Design the back blade of a model loader's clam bucket. Datum: the blade's lower rear corner. From there it leans 9° forward going up.

- Carrier behind: four M2 screws from the rear, 8 mm either side of the middle, 5.5 and 26 mm up.
- Oil distributor behind: two M1.6 screws from the rear, 7 mm either side, 39.5 mm up.
- End plates, welded on: inner faces 143 mm apart.
- Jaw: its floor, 1.5 mm thick, lies on the ground, 5 mm below the datum. Its rear edge stops 9.5 mm ahead of the datum and must shut against the blade.
- Jaw ears, with their pins and bolt heads: they swing through the blade's plane more than 59 mm from the middle, from 35 mm up.

The tracks push it into sand with at most 52 N. Two jaw cylinders push 80 N each on lugs welded behind it near the ends. 300 a year, painted.

The blade takes screws from behind, welds at its ends and scraping sand in front, so I use one 2 mm stainless 304 sheet, laser-cut, bent once, tapped and painted black. At 2 mm an M2 thread gets five turns, and no nuts stand in the bucket. The two lower M2 holes begin less than 2 mm from the bend, which would pull them out of round, so they are drilled after bending and then tapped.

The sheet is 143 mm wide and rises 46 mm from the bend. Below the bend a short toe runs forward and down to the ground. Its end face leans over the rear edge of the jaw's floor, and the floor's top edge closes against it. The bend has a 2 mm inside radius and stiffens the lower edge against the push of the tracks.

Each top corner is cut away, 13.5 mm wide and 12 mm high. The cut starts 58 mm from the middle and 34 mm up, so the jaw's ears pass with at least 1 mm to spare. The middle stays full height to carry the distributor.

CAD program (FreeCAD, mm):

```python
"""Blade. The front is -x and z points up. The origin is on the ground in the middle of the machine, 76 mm behind the datum and 5 mm below it."""

from math import atan2, cos, degrees, radians, sin

import FreeCAD as App
import Part
from FreeCAD import Vector


def polar(point, length, angle):
    return point[0] + length * cos(radians(angle)), point[1] + length * sin(radians(angle))


SIDES = (-1, 1)
PLATE = 2
SHEET = 1.5
BUCKET, BLADE, BLADE_LEAN, BLADE_TOP, BLADE_EDGE = 73, (-76, 5), 9, 46, (-84.7, 0.1)
CARRIER_SCREWS = [(y, z) for y in (-8, 8) for z in (5.5, 26)]
DISTRIBUTOR_Z = 39.5
DISTRIBUTOR_BOLTS = [(-7, 0), (7, 0)]

# the outside of the blade: x across the machine, y up along the blade
lean = radians(BLADE_LEAN)
ON_BLADE = App.Placement(
    Vector(BLADE[0], 0, BLADE[1]),
    App.Rotation(
        Vector(0, 1, 0),
        Vector(-sin(lean), 0, cos(lean)),
        Vector(cos(lean), 0, sin(lean)),
        "ZXY",
    ),
)


def on_blade(along, off=0):
    return polar(polar(BLADE, along, 90 + BLADE_LEAN), off, BLADE_LEAN)


def fillet_bend(shape, point, radius):
    middle = Vector(point[0], 0, point[1])
    edge = min(shape.Edges, key=lambda e: e.CenterOfMass.distanceToPoint(middle))
    return shape.makeFillet(radius, [edge])


def drill(y, z, diameter):
    return Part.makeCylinder(diameter / 2, 3 * PLATE, Vector(y, z, -2 * PLATE))


# the inside of the bend lies on the bisector of the blade and its lip
lip_angle = degrees(atan2(BLADE_EDGE[1] - BLADE[1], BLADE_EDGE[0] - BLADE[0])) % 360
half_bend = (lip_angle - 90 - BLADE_LEAN) / 2
inner_bend = polar(BLADE, PLATE / sin(radians(half_bend)), 90 + BLADE_LEAN + half_bend)

half_width = BUCKET - SHEET
profile = [
    BLADE_EDGE,
    BLADE,
    on_blade(BLADE_TOP),
    on_blade(BLADE_TOP, -PLATE),
    inner_bend,
    polar(BLADE_EDGE, PLATE, lip_angle - 90),
]
outline = Part.makePolygon([Vector(x, -half_width, z) for x, z in profile + profile[:1]])
blade = Part.Face(outline).extrude(Vector(0, 2 * half_width, 0))
blade = fillet_bend(blade, BLADE, 2 * PLATE)
blade = fillet_bend(blade, inner_bend, PLATE)

# room for the jaw's ears
cutters = [
    Part.makeBox(30, 24, 3 * PLATE, Vector(side * BUCKET - 15, BLADE_TOP - 12, -2 * PLATE))
    for side in SIDES
]
cutters += [drill(y, z, 2) for y, z in CARRIER_SCREWS]
cutters += [drill(y, DISTRIBUTOR_Z + z, 1.6) for y, z in DISTRIBUTOR_BOLTS]
cutters = Part.makeCompound(cutters)
cutters.Placement = ON_BLADE

result = blade.cut(cutters)
Part.show(result)
```
